One gear drives both jaws of an electric gripper through two hardened racks of module 0.5 and 20°, whose pitch lines run 5.5 either side of its axis. It sits on a reducer's 6 mm output shaft, which has a flat 0.5 deep from z = 5.2 to 11.2 above the reducer's face; the racks span z = 6.5 to 11.4, a plate lies below z = 3 and a bush begins at z = 11.5. The torque is 1.73 N m rated and 2.23 N m at peak, all of which may fall on one rack when a single jaw meets the work, and 600 gears a year are needed.

Pitch lines 11 apart at module 0.5 give 22 teeth. The width is 6, the full length of the shaft's flat, which leaves 0.3 to the bush and about 4.1 of full contact with the racks.

With both jaws pressing, a tooth carries 157 N, or about 157/(0.5 × 4.1 × 0.33) = 230 MPa at its root. One jaw alone at peak torque makes that 600 MPa. Small teeth at that stress, rubbing on hard racks, call for a hard skin over a tough core, so the gear is 16MnCr5, hobbed and then case-hardened.

The bore is broached with a flat, which takes the torque. It is 0.04 over the shaft, for retaining compound that fixes the gear along it. Between bore and tooth root 1.86 of metal remains. The teeth are thinned by 0.04 for backlash, so that the gear doesn't bind between two racks.

The part in CadQuery (millimetres):

```python
"""Pinion. Origin in the middle of the lower face. A tooth points along each way of y."""

import math
import cadquery as cq

EDGE = 0.3  # broken edges and small lead-ins
MODULE, TEETH, PRESSURE_ANGLE, BACKLASH = 0.5, 22, 20, 0.04
PITCH_R, TOOTH_PITCH = MODULE * TEETH / 2, math.pi * MODULE
PINION_W = 6
PINION_GLUE = 0.04
OUTPUT_D, OUTPUT_FLAT = 6, 0.5


def polar(r, *angles):
    return [(r * math.cos(math.radians(a)), r * math.sin(math.radians(a))) for a in angles]


def d_section(d, flat):
    """A round section with one flat toward +x."""
    x = d / 2 - flat
    y = math.sqrt((d / 2) ** 2 - x**2)
    return cq.Workplane("XY").moveTo(x, y).threePointArc((-d / 2, 0), (x, -y)).close()


base, root, tip = PITCH_R * math.cos(math.radians(PRESSURE_ANGLE)), PITCH_R - 1.25 * MODULE, PITCH_R + MODULE


def involute(r):
    angle = math.acos(min(base / r, 1))
    return math.degrees(math.tan(angle) - angle)


def flank(r, side):
    """A point on the flank of the gap that lies along +x."""
    half_gap = math.degrees((TOOTH_PITCH / 4 + BACKLASH / 2) / PITCH_R)
    return polar(r, side * (half_gap + involute(r) - involute(PITCH_R)))[0]


radii = [base + (tip + 0.1 - base) * k / 5 for k in range(6)]
gap = (
    cq.Workplane("XY")
    .moveTo(*flank(root, 1))
    .lineTo(*flank(base, 1))
    .spline([flank(r, 1) for r in radii[1:]], includeCurrent=True)
    .lineTo(*flank(radii[-1], -1))
    .spline([flank(r, -1) for r in radii[-2::-1]], includeCurrent=True)
    .lineTo(*flank(root, -1))
    .close()
    .extrude(PINION_W)
    .val()
)
gaps = cq.Workplane("XY").polarArray(0, 0, 360, TEETH).eachpoint(lambda loc: gap.moved(loc))

pinion = (
    cq.Workplane("XY")
    .circle(tip)
    .extrude(PINION_W)
    .edges("%CIRCLE")
    .chamfer(EDGE)
    .cut(gaps)
    .cut(d_section(OUTPUT_D + PINION_GLUE, OUTPUT_FLAT).extrude(PINION_W))
)

result = pinion
```
